Where a cross member of a tracked machine's lower frame meets the track frame, its top flange needs a path into the track frame's top. The cross member is 200 mm wide and ends in a cap plate that stands 12 mm above that top. Measured outward from the cap's face, the track frame's folded edge is round for the first 30 mm, then flat up to a weld seam at 100 mm. With the whole machine on one track, the flange carries about 20 kN, in either direction as the ground changes. We need 160 of these a year, and they work in mud and stones.

The load is small; the difficulty is the rounded edge, where a weld would have nothing flat to sit on. A plate laid over the bend solves it. I make it reach 90 mm, so 60 mm lie on the flat top, and it stops 10 mm short of the seam.

It is 12 mm S355, the same height as the cap's projecting strip, so the two butt flush. A square root edge would leave no groove for the weld to the cap, and the underside can't be reached over the bend. So the root's top edge has a bevel of 8 mm at 45° along its full width, and the 4 mm below it butt against the cap; with 6 mm of sound weld in the bevel, 20 kN over 200 × 6 mm is about 17 MPa. The root is the cross member's full 200 mm, and the plate narrows to 160 mm with its outer corners rounded to 20 mm. At the narrow end 20 kN over 160 × 12 mm is about 10 MPa.

It is laser-cut flat, with no holes or bends, and the bevel is ground afterwards. It is located by its neighbours when it is welded, with the bevel up.

The model, in build123d:

```python
"""Cross tie. Leads a cross member's top flange over the track frame's bend."""

import math
from build123d import *

def bearing(a, b):
    return math.degrees(math.atan2(b[1] - a[1], b[0] - a[0]))


BOX_W = 200
FRAME_T = 12
TIE_REACH = 90
ROOT_BEVEL = 8  # at 45 degrees, for the weld to the cap: it can be reached only from above


def path(points, closed=True):
    """Lines through points (x, y), with rounded corners (x, y, r) and lobes."""
    spots = [(Vector(*p[:2]), *(*p, 0, 0)[2:4]) for p in points]
    runs = []
    for (a, _, ra), (b, _, rb) in zip(spots, spots[1:] + spots[:closed]):
        heading = math.radians(bearing(tuple(a), tuple(b))) - math.asin((rb - ra) / (b - a).length)
        way, right = Vector(math.cos(heading), math.sin(heading)), Vector(math.sin(heading), -math.cos(heading))
        runs.append([a + right * ra, b + right * rb, way])
    corners = list(zip(runs, runs[1:] + runs[:closed], spots[1:] + spots[:closed]))
    for before, after, (_, r, _) in corners:
        back = r * math.tan(math.radians(before[2].get_angle(after[2])) / 2)
        before[1], after[0] = before[1] - before[2] * back, after[0] + after[2] * back
    arcs = [Edge.make_tangent_arc(before[1], before[2], after[0]) for before, after, (_, r, big) in corners if r or big]
    return Wire([Edge.make_line(a, b) for a, b, _ in runs] + arcs)


def outline(points, mode=Mode.ADD):
    add(Face(path(points)), mode=mode)


with BuildPart() as part:
    with BuildSketch():
        outline([(-BOX_W / 2, 0), (BOX_W / 2, 0), (BOX_W / 2 - 20, TIE_REACH, 20), (20 - BOX_W / 2, TIE_REACH, 20)])
    extrude(amount=FRAME_T)
    chamfer(part.edges().group_by(Axis.Y)[0].sort_by(Axis.Z)[-1], ROOT_BEVEL)  # the root's top edge

result = part.part
```
